- A fairing at the tip of an underwater vehicle's wings and nose fins. It carries a rubber bumper rod ahead of the blade. Each vehicle has four, so 20 a year.
- Datum: the middle of the blade's tenon, on the pod's own axis, plus forward.
- The tenon is 24 x 7 mm with round ends and stops 4 mm short of the axis. It has two M2.5 threads, 6 mm deep and 14 mm apart fore and aft, that face the pod. The blade's tip will be shaped to the pod with 0.3 mm of gap.
- The rod's 12 mm washer seats at +41. An M4 nylon stud stands 9.5 mm out of it, aft.
- The rod folds aside at about 80 N in a bump.
- Low drag at 2 m/s, in fresh or sea water.

It is a round body with one thread on its axis, so it is turned from acetal: the front and its thread first, then the tail in soft jaws. The pocket and the two screw holes lie across the axis and are milled last, from opposite sides. Acetal needs no paint and takes the M4 thread directly, 11 mm deep for a 9.5 mm stud.

The body is 88 mm long and 22 across. The front face is 14 mm, just wider than the washer, and the skin swells from there and runs down to a thin tail, so the water closes behind it.

The width comes from the joint. A pocket takes the tenon with 0.3 mm of play all round, so a knock on the rod bears on the tenon's sides and doesn't rest on the screws alone. Two countersunk M2.5 x 20 screws come through from the far side, with heads just under the skin, and reach 5.6 mm into the tenon's threads.

CAD program (FreeCAD, mm):

```python
"""Pod. x = 0 is the tail's end and plus x is forward, so the brief's datum lies at x = 47; the blade is toward -z."""

import math

import FreeCAD as App
import Part
from FreeCAD import Vector

PITCH = {2: 0.4, 2.5: 0.45, 3: 0.5, 4: 0.7, 8: 1}  # M8 is fine
CLEARANCE = {2: 2.4, 2.5: 2.9, 3: 3.4, 4: 4.5}
SUNK_HEAD = 2.24  # ISO 10642, times d
PRINT_PLAY = 0.3
POD_L = 88
POD_R = 11
STUD_D = 4
STUD_THREAD = 11
POD_SKIN = [(0, 0), (0, 1.8, 1.2), (30, POD_R, 100), (68, POD_R, 100), (POD_L, 7), (POD_L, 0)]
TENON_X, TENON_L, TENON_W, TENON_END, POD_SCREW_PITCH, POD_HEAD_R = 47, 24, 7, 4, 14, 10.4
DOWN, UP = Vector(0, 0, -1), Vector(0, 0, 1)
TO_BOW = Vector(1, 0, 0)


def outline(points):
    """A closed outline through (x, y) or (x, y, corner radius)."""
    corners = [Vector(p[0], p[1], 0) for p in points]
    starts, ends, arcs = [], [], []
    for i, corner in enumerate(corners):
        if len(points[i]) == 2:
            starts.append(corner)
            ends.append(corner)
            arcs.append(None)
            continue
        radius = points[i][2]
        back = (corners[i - 1] - corner).normalize()
        ahead = (corners[(i + 1) % len(corners)] - corner).normalize()
        half = back.getAngle(ahead) / 2
        reach = radius / math.tan(half)
        start = corner + back * reach
        end = corner + ahead * reach
        middle = corner + (back + ahead).normalize() * (radius / math.sin(half) - radius)
        starts.append(start)
        ends.append(end)
        arcs.append(Part.Arc(start, middle, end).toShape())

    edges = []
    for i, arc in enumerate(arcs):
        if arc is not None:
            edges.append(arc)
        edges.append(Part.LineSegment(ends[i], starts[(i + 1) % len(starts)]).toShape())
    return Part.Face(Part.Wire(edges))


def tap_drill_depth(d, depth):
    return depth + 1.6 * PITCH[d]


def tapped_hole(place, direction, d, depth):
    thread = Part.makeCylinder(d / 2, depth, place, direction)
    drill = Part.makeCylinder((d - PITCH[d]) / 2, tap_drill_depth(d, depth), place, direction)
    return [thread, drill]


def sunk_holes(places, d, depth):
    """For countersunk screws; the places are the tops of the heads."""
    holes = []
    for place in places:
        holes.append(Part.makeCylinder(CLEARANCE[d] / 2, depth, place, DOWN))
        holes.append(Part.makeCone(d / 2, d / 2 + 3.5, 3.5, place + DOWN * (d * (SUNK_HEAD - 1) / 2), UP))
    return holes


def pod_screws(height):
    return [Vector(TENON_X + side * POD_SCREW_PITCH / 2, 0, height) for side in (-1, 1)]


def pod_pocket():
    r = TENON_W / 2 + PRINT_PLAY
    end = TENON_L / 2 + PRINT_PLAY
    x = end - r
    return Part.Face(Part.Wire([
        Part.LineSegment(Vector(-x, -r, 0), Vector(x, -r, 0)).toShape(),
        Part.Arc(Vector(x, -r, 0), Vector(end, 0, 0), Vector(x, r, 0)).toShape(),
        Part.LineSegment(Vector(x, r, 0), Vector(-x, r, 0)).toShape(),
        Part.Arc(Vector(-x, r, 0), Vector(-end, 0, 0), Vector(-x, -r, 0)).toShape(),
    ]))


pod = outline(POD_SKIN).revolve(Vector(0, 0, 0), Vector(1, 0, 0), 360)
pocket = pod_pocket().translated(Vector(TENON_X, 0, -TENON_END)).extrude(DOWN * POD_R)
pod = pod.cut(pocket)
for hole in sunk_holes(pod_screws(POD_HEAD_R), 2.5, 2 * POD_R):
    pod = pod.cut(hole)
for hole in tapped_hole(Vector(POD_L, 0, 0), TO_BOW * -1, STUD_D, STUD_THREAD):
    pod = pod.cut(hole)

result = pod
Part.show(result)
```
